Wanted: the lower half of a saddle clamp, 30,000 a year. Datum: the axis it tilts about, x along the rails, z up.

It rocks on a round bar of 13.5 mm radius, 52 mm long, whose shoulders are 36.4 mm apart; the bar's middle is cut away to z = 8.5. Its end on the -y side has a 1.4 mm dot at z = 10.8, the pointer for a tilt scale. It carries two 7 mm rails at 44 mm centres, at z = 20.5. The upper clamp plate comes down between the rails. Its wing tips outside them are 15.6 mm long. Its underside reaches z = 15.5 in the empty, shut clamp, and a rib 14 mm long under its middle reaches z = 9.5. M5 bolts pass at about x = ±15.5.

Each rail is pressed down with 5 kN, and with up to 6 kN when the rider sits far back. The rider must be able to read the tilt from the side. Exposed to rain and salt.

All the load goes straight from rail to bar, so I put the metal there: two cheeks 9.5 mm thick, 56 mm over all, each with a rail groove above and the arch below. Between groove and arch 3.5 mm remain at the crown. With a groove 5.4 mm wide and some 37 mm long, 5 kN is about 25 MPa on the rail.

Forged 7075-T6 does this well. Grooves and arch are finished with ball mills, and the part is tumbled and anodised.

Two bridges, 4.5 mm long and 3 mm high, tie the cheeks at x = ±10. They leave 15.5 mm for the rib and stay 0.5 mm under the shut plate. The cheeks stand 37 mm apart, 0.3 mm clear of each shoulder. Outside the rails, four horns rise to the rails' centre height and stop them spreading; 16.4 mm gaps let the wing tips through. Ticks every 4.5° are engraved on one cheek.

The part in FreeCAD (millimetres):

```python
"""Cradle."""

from math import radians, sqrt, tan
import FreeCAD as App
import Part
from FreeCAD import Vector

EDGE = 1
SEAT_R = 13.5
RAIL_D, RAIL_GAUGE = 7, 44  # standard round saddle rails
RAIL_Z = 20.5
LIP_Z = 18.3
HORN_Z = 20.5
CRADLE_L = 38
CRADLE_W, CHEEK = 56, 9.5
CRADLE_PARTING, BRIDGE_X, BRIDGE_L, BRIDGE_LOW = 15, 10, 4.5, 12  # two bridges tie the cheeks
SKIRT = [(19.3, CRADLE_PARTING), (15.5, 11), (10, 7.5)]
HORN_GAP, HORN_T = 16.4, 5.5
CLAMP_DRAFT, CHEEK_R, BLEND = 3, 2.2, 2
TICKS, TICK_FROM, TICK_TO, TICK_DEPTH = [90 + 4.5 * n for n in range(-4, 5) if n], 14.3, 16, 0.35

ORIGIN = Vector(0, 0, 0)
X, Y, Z = Vector(1, 0, 0), Vector(0, 1, 0), Vector(0, 0, 1)


def prism(points, direction):
    return Part.Face(Part.makePolygon(points + points[:1])).extrude(direction)


def drafted_block(length, width, height):
    """Block with round corners, centred on the origin, that narrows upwards."""
    inset = height * tan(radians(CLAMP_DRAFT))
    l, w = length / 2, width / 2
    x, y = l - CHEEK_R, w - CHEEK_R
    along = prism(
        [Vector(-x, -w, 0), Vector(-x, w, 0), Vector(-x, w - inset, height), Vector(-x, inset - w, height)],
        Vector(2 * x, 0, 0),
    )
    across = prism(
        [Vector(-l, -y, 0), Vector(l, -y, 0), Vector(l - inset, -y, height), Vector(inset - l, -y, height)],
        Vector(0, 2 * y, 0),
    )
    corners = [
        Part.makeCone(CHEEK_R, CHEEK_R - inset, height, ORIGIN, Z, 90)
        .rotated(ORIGIN, Z, angle)
        .translated(Vector(cx, cy, 0))
        for cx, cy, angle in [(x, y, 0), (-x, y, 90), (-x, -y, 180), (x, -y, 270)]
    ]
    return along.multiFuse([across] + corners).removeSplitter()


def cradle_forging():
    parting = Vector(0, (CRADLE_W - CHEEK) / 2, CRADLE_PARTING)
    lip_h = LIP_Z - CRADLE_PARTING
    upper = drafted_block(CRADLE_L, CHEEK, lip_h).translated(parting)
    lower = drafted_block(CRADLE_L, CHEEK, CRADLE_PARTING).rotated(ORIGIN, X, 180).translated(parting)

    # the skirts slope in to the ends of the arch
    right = [Vector(x, 0, z) for x, z in SKIRT]
    left = [Vector(-x, 0, z) for x, z in SKIRT]
    top = Part.makePolygon(
        [left[0], Vector(left[0].x, 0, HORN_Z), Vector(right[0].x, 0, HORN_Z), right[0]]
    )
    outline = Part.Wire(
        [
            Part.Arc(right[0], right[1], right[2]).toShape(),
            Part.LineSegment(right[2], left[2]).toShape(),
            Part.Arc(left[2], left[1], left[0]).toShape(),
        ]
        + top.Edges
    )
    skirt = Part.Face(outline).extrude(Vector(0, CRADLE_W, 0))
    lower = lower.common(skirt)
    lower = lower.makeFillet(
        EDGE,
        [e for e in lower.Edges if e.Length > CHEEK_R * 2 and e.BoundBox.ZLength > EDGE],
    )

    # each horn runs down to the parting at the outer corner of the cheek
    inset = lip_h * tan(radians(CLAMP_DRAFT))
    horn_l = (CRADLE_L - HORN_GAP) / 2 - inset
    horn = drafted_block(horn_l + 2 * inset, HORN_T + 2 * inset, HORN_Z - CRADLE_PARTING).translated(
        Vector((HORN_GAP + horn_l) / 2, CRADLE_W / 2 - inset - HORN_T / 2, CRADLE_PARTING)
    )
    horn = horn.makeFillet(EDGE, [e for e in horn.Edges if e.BoundBox.ZMin > LIP_Z])
    corner = Part.makeBox(
        CHEEK,
        CHEEK,
        lip_h,
        Vector(CRADLE_L / 2 - 1.5 * CHEEK_R, CRADLE_W / 2 - 1.5 * CHEEK_R, CRADLE_PARTING),
    )
    below_lip = Part.makeBox(CRADLE_L, CRADLE_W, lip_h, Vector(0, 0, CRADLE_PARTING))
    horn = horn.cut(below_lip.cut(corner))
    upper = upper.cut(corner).cut(corner.mirror(ORIGIN, X))
    cheek = lower.multiFuse([upper, horn, horn.mirror(ORIGIN, X)]).removeSplitter()

    # bridges
    bridge_y = (CRADLE_W - CHEEK) / 2
    half_top = BRIDGE_L / 2
    half_low = half_top - (CRADLE_PARTING - BRIDGE_LOW) / tan(radians(80))
    bridge = prism(
        [
            Vector(BRIDGE_X - half_low, -bridge_y, BRIDGE_LOW),
            Vector(BRIDGE_X + half_low, -bridge_y, BRIDGE_LOW),
            Vector(BRIDGE_X + half_top, -bridge_y, CRADLE_PARTING),
            Vector(BRIDGE_X - half_top, -bridge_y, CRADLE_PARTING),
        ],
        Vector(0, 2 * bridge_y, 0),
    )
    # their blends into the cheeks
    blend_x = BRIDGE_X - BRIDGE_L / 2
    blend_y = CRADLE_W / 2 - CHEEK - BLEND + 0.2
    blend_z = CRADLE_PARTING + BLEND
    start = Vector(blend_x, blend_y, CRADLE_PARTING)
    middle = Vector(blend_x, blend_y + BLEND / sqrt(2), blend_z - BLEND / sqrt(2))
    end = Vector(blend_x, blend_y + BLEND, blend_z)
    back = Part.makePolygon(
        [
            end,
            Vector(blend_x, blend_y + 2 * BLEND, blend_z),
            Vector(blend_x, blend_y + 2 * BLEND, CRADLE_PARTING),
            start,
        ]
    )
    blend = Part.Face(Part.Wire([Part.Arc(start, middle, end).toShape()] + back.Edges)).extrude(
        Vector(BRIDGE_L, 0, 0)
    )
    bridge = bridge.multiFuse([blend, blend.mirror(ORIGIN, Y)])

    return cheek.multiFuse(
        [cheek.mirror(ORIGIN, Y), bridge, bridge.mirror(ORIGIN, X)]
    ).removeSplitter()


seat = Part.makeCylinder(SEAT_R, 2 * CRADLE_W, Vector(0, CRADLE_W, 0), Vector(0, -1, 0))

# rail grooves
grooves = [
    Part.makeCylinder(RAIL_D / 2, 2 * CRADLE_L, Vector(-CRADLE_L, side * RAIL_GAUGE / 2, RAIL_Z), X)
    for side in (1, -1)
]

# tilt scale: vee ticks on both sides of a dot
root = 0.02
depth = TICK_DEPTH - root
vee = prism(
    [
        Vector(TICK_FROM, -TICK_DEPTH, 0),
        Vector(TICK_FROM, TICK_DEPTH, 0),
        Vector(TICK_FROM, root, depth),
        Vector(TICK_FROM, -root, depth),
    ],
    Vector(TICK_TO - TICK_FROM, 0, 0),
)
tick_ends = [
    Part.makeCone(TICK_DEPTH, root, depth, ORIGIN, Z, 180)
    .rotated(ORIGIN, Z, angle)
    .translated(Vector(x, 0, 0))
    for x, angle in [(TICK_FROM, 90), (TICK_TO, -90)]
]
tick = (
    vee.multiFuse(tick_ends)
    .removeSplitter()
    .rotated(ORIGIN, X, -90)
    .translated(Vector(0, -CRADLE_W / 2, 0))
)
scale = [tick.rotated(ORIGIN, Vector(0, -1, 0), angle) for angle in TICKS]
scale.append(Part.makeCone(TICK_DEPTH, root, depth, Vector(0, -CRADLE_W / 2, CRADLE_PARTING), Y))

result = cradle_forging().cut(seat)
for tool in grooves + scale:
    result = result.cut(tool)
result = result.removeSplitter()
Part.show(result)
```
